A small motor sits in a round housing, 55 mm across, in the middle of a stream of fertiliser granules. Its 4.5 mm cable leaves through a 7 mm hole in the 3.2 mm wall, and the space round the cable has to be closed against dust and water. The cable is drawn out first; the seal must then go on right beside the wall, without being threaded over the cable's free end. Nothing may stand out from the wall into the granules, nor reach past it toward the windings inside. There is one such hole in each drone, 500 a year.

Since it may not be threaded on, the seal is a disc with one slit from its hole to the rim. It is opened, put round the cable and pressed into the wall, which shuts the slit.

Squeeze does all the holding. The disc is 7.8 mm across for the 7 mm hole, so its 1.65 mm of rubber on each side of the cable is pressed by 0.4 mm, about a quarter. The inner hole is 4.5 mm, the cable's own size, and tightens with it.

It is 2 mm thick, though the wall seems to have room for more. The round wall falls away by 0.2 mm at the hole's sides, which leaves 3 mm for a flat disc. But rubber keeps its volume: the ring round the cable is pressed from 31.9 to 22.6 mm², so a 3 mm disc would swell to 3 x 31.9 / 22.6 = 4.2 mm and stand out by 1.2 mm in all. The 2 mm disc swells to 2.8 mm, and stays within the wall when it is pressed in to the middle. A flange would have held better, but there is no room for one on either face. The flat shape is die cut from EPDM sheet.

The model, in FreeCAD:

```python
"""Housing seal."""

import math
import FreeCAD as App
import Part
from FreeCAD import Vector

SEAL_T = 2  # swells to 2.8 when squeezed; the round wall has room for 3
SEAL_GRIP = 0.8
SEAL_SLIT = 0.1
BOX_LEAD = 4.5
DISC_LEAD = (125, 107.7, 7)
DISC_LEADS = [(0, 0, BOX_LEAD)]
way = DISC_LEAD[2]
leads = DISC_LEADS

seal = Part.makeCylinder((way + SEAL_GRIP) / 2, SEAL_T)
for x, y, d in leads:
    hole = Part.makeCylinder(d / 2, SEAL_T, Vector(x, y, 0))
    slit = Part.makeBox(way, SEAL_SLIT, SEAL_T, Vector(0, -SEAL_SLIT / 2, 0))
    slit.rotate(Vector(0, 0, 0), Vector(0, 0, 1), math.degrees(math.atan2(y, x)))
    slit.translate(Vector(x, y, 0))
    seal = seal.cut(hole).cut(slit)

result = seal.removeSplitter()
Part.show(result)
```
